The left side of a dredging hood is closed by a removable plate that also carries the auger's bearing. Six of these pieces give the plate's screws their threads.

- Each sits against the inner skin of the hood, a folded steel sheet 4.76 mm thick, with its outer end flush with the hood's edge. The screw's axis is parallel to the skin and 11 mm from it.
- The plate is 12.7 mm thick; the screws are M12 × 30 with 2.5 mm washers.
- The auger's flights end 36 mm in from the hood's edge.
- Load: if the robot rests on the plate's foot, 3.7 kN; allow for two of the six taking it all, 1.9 kN each.
- The screws come out whenever the auger is serviced, in silty water and grit.
- 240 a year.

The screws run into the hood's edge, and a 4.76 mm edge can't hold an M12 thread, so each screw gets a boss of its own. Its steel is S355, which welds readily to the hood and is painted with it.

The screw's axis sets the diameter. At 22 mm the boss just touches the skin, so a fillet weld can run along both sides of the contact. It leaves 5 mm of wall around the M12 thread.

Plate and washer use up 15.2 mm of the screw, so 14.8 mm reaches the thread, more than one diameter. A length of 20 mm takes that and stays 16 mm clear of the flights. The thread runs right through, so grit is pushed out at the back and doesn't pack under the screw.

The shape is a plain cylinder with small chamfers: a bar is turned, tapped and parted off in one chucking.

The part in CadQuery (millimetres):

```python
"""Hood boss. Tapped M12 for the end plate. z = 0 is its inner end; the end at z = 20 lies flush with the hood's edge."""

import cadquery as cq

BOSS_D, BOSS_L = 22, 20

result = (
    cq.Workplane("XY")
    .circle(BOSS_D / 2)
    .extrude(BOSS_L)
    .faces("<Z").edges().chamfer(1)
    .faces(">Z").edges().chamfer(0.5)
    .faces(">Z").workplane(origin=(0, 0, BOSS_L))
    .hole(2 * 6)
)
```
